A hollow robot shaft ends inside a gear case, and its cables leave through the case's cover. Something must turn with the shaft and keep the oil away from them.

Datum is the shaft's rear end. The gear wheel bolted there offers a bore of 94.96 mm, from 0 to 25 mm. The radial shaft seal, 95 × 120 × 12, sits at 70 to 82 mm. The cover's outer face is at 92 mm, and a connection box is mounted on it, so nothing may stick out.

Cables need at least 75 mm clear, with no sharp edge, since they twist as the shaft turns ±300°. Top speed is 170° a second. There is gear oil outside and a dry room inside. The part carries no load beyond the seal's friction.

The seal decides the outside: 95 mm, ground. At 170°/s the surface moves at only 0.14 m/s, so plain C45 will do without hardening.

That same diameter is 0.04 mm larger than the wheel's bore. Pressed in over 25 mm, the sleeve holds by friction and shuts off the oil there, with no screw or second seal.

It is 90 mm long and so ends 2 mm inside the cover's face. The bore is 82 mm, which leaves a wall of 6.5 mm, stiff enough to press in and grind round.

Both ends of the bore have 2 mm chamfers for the cables. Outside, a 1 mm chamfer starts the press fit, and a 2 mm one at the free end leads the seal's lip on. I turn it from tube, since most of a solid bar would become chips.

CAD program (FreeCAD, mm):

```python
"""Tail sleeve."""

import math
import FreeCAD as App
import Part
from FreeCAD import Vector

TAIL_SEAL_BORE = 95
SHAFT_REAR = -285
CASE_BACK = -377


def chamfered(profile):
    """A profile's points, with its corners broken."""
    points = []
    for before, corner, after in zip(profile[-1:] + profile[:-1], profile, profile[1:] + profile[:1]):
        for near in (before, after):
            t = corner[2] / math.dist(corner[:2], near[:2])
            points.append(tuple(c + (n - c) * t for c, n in zip(corner[:2], near)))
    return points


TAIL_LENGTH = SHAFT_REAR - CASE_BACK - 2
TAIL_SLEEVE_PROFILE = [(41, 0, 2), (TAIL_SEAL_BORE / 2, 0, 1), (TAIL_SEAL_BORE / 2, TAIL_LENGTH, 2), (41, TAIL_LENGTH, 2)]

points = [Vector(r, 0, z) for r, z in chamfered(TAIL_SLEEVE_PROFILE)]
face = Part.Face(Part.makePolygon(points + points[:1]))

result = face.revolve(Vector(0, 0, 0), Vector(0, 0, 1), 360)
Part.show(result)
```
